The skid of our underwater vehicle rubs along ship's sides and concrete. Its starboard flank needs a replaceable fender.

Lengths run aft from the end of the bow fender, heights up from the skid's underside. The bow fender stands 12 mm off the skid, and ours must continue it flush. A corner post begins at 1,410 mm. Skid and floor are 87 mm high together.

The skid has M10 threads, 40 mm up, at 55, 345, 444, 816, 895, 1,295 and 1,375 mm. Two posts, 84 mm wide and 6 mm thick, lie against the skid, centred at 701 and 1,125 mm. Each is held by an M16 hexagon bolt, 40 mm up, 24 mm across flats with a 10 mm head, and a socket must reach it with the fender on.

Sun on deck, cold sea below. 12 a year.

A fender should slide, not dent or corrode, so I take HDPE sheet, 18 mm thick. It is 1,408 × 87 mm and covers the floor's edge as well as the skid. A router cuts the outline, pockets, holes and bevels without tooling.

Across each post I rout a pocket 86 mm wide and 6 mm deep, so the band lies flat on the skid and still covers the post. A 36 mm hole lets a socket onto the M16 bolt. Post and head together stand 16 mm off the skid. From a band as thin as the bow fender, 12 mm, the heads would stand 4 mm proud, and a flat ship's side or quay would rub on two steel heads and not on the fender. At 18 mm the band sinks them by 2 mm. The last 20 mm at each end are bevelled down to 12 mm, so that no step forms at the bow.

Nine countersunk M10 × 30 screws keep their heads out of the way. Warming by 20 K would lengthen a free band by about 4 mm. The 1 mm gaps at the ends don't allow that, so the screws have to hold it straight. The skid's seven threads alone would leave them up to 400 mm apart, with the pockets, where 12 mm of sheet remains, in the two longest spans. A 12 mm strip clamped at that spacing buckles at a strain of 3.3 × (12/400)² = 0.30%, and 20 K brings 0.28%, which leaves too little in hand. So the band has two more screws, at 625 and 1,050 mm, and I ask the skid's designer for an M10 thread behind each, 40 mm up. The longest span with a pocket is then 245 mm, and even if it were 12 mm thick throughout it would buckle only at 3.3 × (12/245)² = 0.79%.

The part in FreeCAD (millimetres):

```python
"""Starboard side band. X runs aft from a point 395 mm aft of the bow fender's end, Y up from the skid's underside.
The band lies against the skid at Z = 0; its outer face is at Z = -18, and slopes to -12 at both ends."""

import FreeCAD as App
import Part
from FreeCAD import Vector

Z = Vector(0, 0, 1)
CLEAR = {3: 3.4, 4: 4.5, 5: 5.5, 6: 6.6, 8: 9, 10: 11, 12: 13.5, 16: 17.5}  # ISO 273, medium
SINK = 2.24  # ISO 10642 head over thread
STERN = 1084
SKID_H = 75
PLATE = 12
BAND = 12  # the bow fender's thickness, and this band's at its ends
SIDE_BAND, SIDE_BEVEL = 18, 20  # thick enough to sink the posts' bolt heads; length of the bevel at each end
DECK_END = -395
DECK_Z = SKID_H + PLATE
POST_T = 6
MID_POSTS_X = (306, 730)
MID_POST_EAR = 84
SKID_BOLT_Z = 40
REAR_POST_LEG = 75
SIDE_BAND_END = STERN + POST_T - REAR_POST_LEG - 1
SIDE_BAND_SCREWS_X = (-340, -50, 49, 230, 421, 500, 655, 900, 980)


def block(x0, x1, y0, y1, z0, z1):
    return Part.makeBox(x1 - x0, y1 - y0, z1 - z0, Vector(x0, y0, z0))


def drill(point, d, depth):
    return Part.makeCylinder(d / 2, depth, point - Z * depth)


def countersink(point, d, depth):
    sink = (SINK * d - CLEAR[d]) / 2 + 0.1
    head = Part.makeCone(CLEAR[d] / 2, SINK * d / 2 + 0.1, sink, point - Z * sink)
    return head.fuse(drill(point - Z * sink, CLEAR[d], depth - sink))


def make_port_side_band():
    band = block(DECK_END + 1, SIDE_BAND_END, 0, DECK_Z, 0, SIDE_BAND)
    corners = [e for e in band.Edges if e.BoundBox.ZLength > SIDE_BAND / 2]
    band = band.makeFillet(4, corners)
    for end, out in ((DECK_END + 1, -1), (SIDE_BAND_END, 1)):
        bevel = [
            Vector(end - out * SIDE_BEVEL, 0, SIDE_BAND),
            Vector(end + out * SIDE_BEVEL, 0, SIDE_BAND),
            Vector(end + out * SIDE_BEVEL, 0, 2 * BAND - SIDE_BAND),
        ]
        profile = Part.Face(Part.makePolygon(bevel + bevel[:1]))
        band = band.cut(profile.extrude(Vector(0, DECK_Z, 0)))
    for x in MID_POSTS_X:
        band = band.cut(block(x - MID_POST_EAR / 2 - 1, x + MID_POST_EAR / 2 + 1, 0, DECK_Z, 0, POST_T))
    for x in SIDE_BAND_SCREWS_X:
        band = band.cut(countersink(Vector(x, SKID_BOLT_Z, SIDE_BAND), 10, SIDE_BAND))
    for x in MID_POSTS_X:
        band = band.cut(drill(Vector(x, SKID_BOLT_Z, SIDE_BAND), 36, SIDE_BAND))
    return band


piece = make_port_side_band()

result = piece.mirror(Vector(0, 0, 0), Z)
Part.show(result)
```
